- Fills the slice of wing where a landing leg passes through, so that the wing's surface continues across it.
- Datum: axis of the 18 mm main spar. All in mm; aft and up are positive.
- Slice: 28.8 wide between two wing panels. Its section runs from 88 ahead to 177 aft, and is 36 thick inboard and 35 outboard.
- Leg: two plates, each 1.9 thick, lie against the panels with 25 between them. Their heads follow the wing section, 2.4 below the upper skin, and leave through the underside.
- Also passing through: an 8 spar at 85 aft, 2 down; two 6 leg spacers, at 51 ahead, 5 down, and at 112 aft, 2 down.
- A 10 square tongue passes at 29 ahead, 2 down. A servo plug, 9 × 4 in section, passes near 43 aft.
- Landing loads go from plates to spars; this part carries only air loads.
- Build rate: 3 a year.

With no landing load to carry, this can be nearly all skin. It is sintered PA12, 0.8 mm thick on the wing's outline and 28.8 mm wide, so it closes the gap between the panels.

One upright web, 1.2 mm thick, stands in the middle of the slice and keeps the section in shape. Four bosses join it and fill the 25 mm between the plates. Two fit the spars and two fit the leg spacers, each with 0.3 mm of play and a 1.5 mm wall. Together they locate the rib without any screw of its own.

Rebates on both sides follow the plates' outline with 0.3 mm to spare, so the plates sit inside the wing section.

Two slots go through the web: 30 × 16 mm for the tongue and 60 × 18 mm for the servo plug. They also save mass. The rib is printed lying flat, which keeps the tube seats upright and round.

The model, in CadQuery:

```python
"""Left leg rib, drawn in the aircraft's frame: x to the left wing tip, y aft, z up.

The main spar's axis, the brief's datum, lies at y = 95, z = 11. The slice runs from x = 385 to 413.8.
"""

import math
import cadquery as cq

SKIN = 0.8  # flying surfaces
EDGE = 1.2  # thickness of trailing edges
FIT = 0.3  # play of tubes and spigots in their seats
LEAD_IN = 0.4
SEAM = 0.3
WING = [(125, -26, -9, 272, -3, 42, 11), (880, 71, 13, 272, 17, 24, 7)]
LEG_IN, LEG_T, LEG_SPACER_L = 385, 1.9, 25
LEG_OUT = LEG_IN + LEG_SPACER_L + 2 * LEG_T
MAIN_SPAR = (95, 11, 18)  # y, z, d
REAR_SPAR = (180, 9, 8)
PANEL_SCREW = (424, 66, 1)
LEG_FRONT, LEG_REAR, LEG_HEEL, LEG_TOE = (12, -5), (252, 2), (64, -161), (22, -161)
LEG_SPACERS = [(26, -95), (110, -108), (76, -72), (44, 6), (207, 9)]  # the last two pass through the rib
LEG_LIGHTENING = [(PANEL_SCREW[1], 9, 30, 16), (140, 10, 60, 18)]  # y, z, length, height; for the inner panel's tongue and the servo lead
LEFT, RIGHT = cq.Vector(1, 0, 0), cq.Vector(-1, 0, 0)


def bore(mouth, floor, y, z, d):
    """A hole with a lead-in at its mouth."""
    lead_in = cq.Solid.makeCone(d / 2 + LEAD_IN + 0.1, d / 2 - 0.1, LEAD_IN + 0.2, cq.Vector(mouth + 0.1, y, z), RIGHT)
    return cq.Workplane("YZ", origin=(mouth, y, z)).circle(d / 2).extrude(floor - mouth).union(cq.Workplane(obj=lead_in))


def window(x0, x1, y, z, long, high):
    """A slot with round ends through a rib."""
    return cq.Workplane("YZ", origin=(x0, y, z)).slot2D(long, high).extrude(x1 - x0)


def station(surface, s):
    """The row of a straight-tapered surface at s."""
    a, b = surface
    return tuple(p + (q - p) * (s - a[0]) / (b[0] - a[0]) for p, q in zip(a, b))


def contour(row, u, side):
    """The point at the share u of the chord: side 1 on top, -1 below, 0 on the camber line (NACA four-digit form)."""
    s, y0, z0, y1, z1, thick, camber = row
    half = 5 * thick * (0.2969 * u**0.5 - 0.126 * u - 0.3516 * u**2 + 0.2843 * u**3 - 0.1036 * u**4) + u * EDGE / 2
    bow = camber * (1 - ((u - 0.4) / (0.4 if u < 0.4 else 0.6)) ** 2)
    return cq.Vector(s, y0 + (y1 - y0) * u, z0 + (z1 - z0) * u + bow + side * half)


def on_skin(surface, s, y, side):
    row = station(surface, s)
    return contour(row, (y - row[1]) / (row[3] - row[1]), side)


def aerofoil(row, wall=0, end=1):
    """The outline of a surface as far aft as the share end of its chord, less a wall."""
    shares = [end * (1 - math.cos(math.pi * k / 24)) for k in range(13)]
    points = [contour(row, shares[abs(k)], math.copysign(1, -k)) for k in range(-12, 13)]
    ways = [(b - a).normalized() for a, b in zip(points[:1] + points, points[1:] + points[-1:])]
    points = [p + LEFT.cross(w) * wall for p, w in zip(points, ways)]
    return cq.Wire.assembleEdges([cq.Edge.makeSpline(points, parameters=list(range(25))), cq.Edge.makeLine(points[-1], points[0])])


def panel(surface, s0, s1, wall=0):
    """A straight-tapered stretch of a surface; with a wall, the room inside it."""
    outlines = [aerofoil(station(surface, s), wall, 0.95 if wall else 1) for s in (s0, s1)]
    return cq.Workplane(obj=cq.Solid.makeLoft(outlines, True))


def make_left_leg_rib():
    inner, outer, middle = LEG_IN + LEG_T, LEG_OUT - LEG_T, (LEG_IN + LEG_OUT) / 2
    holes = [(y, z, d + FIT) for y, z, d in (MAIN_SPAR, REAR_SPAR)] + [(y, z, 6 + FIT) for y, z in LEG_SPACERS[3:]]

    room = panel(WING, LEG_IN - 1, LEG_OUT + 1, SKIN)
    room = room.cut(cq.Workplane(origin=(middle, 150, 10)).box(1.2, 300, 80))
    for y, z, d in holes:
        room = room.cut(cq.Workplane("YZ", origin=(inner, y, z)).circle((d + 3) / 2).extrude(outer - inner))

    rib = panel(WING, LEG_IN, LEG_OUT).cut(room)
    for y, z, d in holes:
        rib = rib.cut(bore(outer, inner - 1, y, z, d))
    for sizes in LEG_LIGHTENING:
        rib = rib.cut(window(inner, outer, *sizes))
    for x, way in ((inner, -1), (outer, 1)):
        rib = rib.cut(leg_outline(x, SEAM).extrude(way * (LEG_T + 1)))  # rebates for the plates
    return rib


def leg_outline(x, grow):
    """The plate from outside; its head lies inside the wing."""
    head = [on_skin(WING, LEG_IN, y, 1) - cq.Vector(0, 0, 2.4) for y in (246, 205, 165, 125, 85, 55, 34)]
    points = [LEG_FRONT, LEG_TOE, LEG_HEEL, LEG_REAR, *[(round(p.y), round(p.z)) for p in head], (19, 4)]
    return cq.Workplane("YZ", origin=(x, 0, 0)).polyline(points).close().offset2D(grow, "intersection")


result = make_left_leg_rib()
```
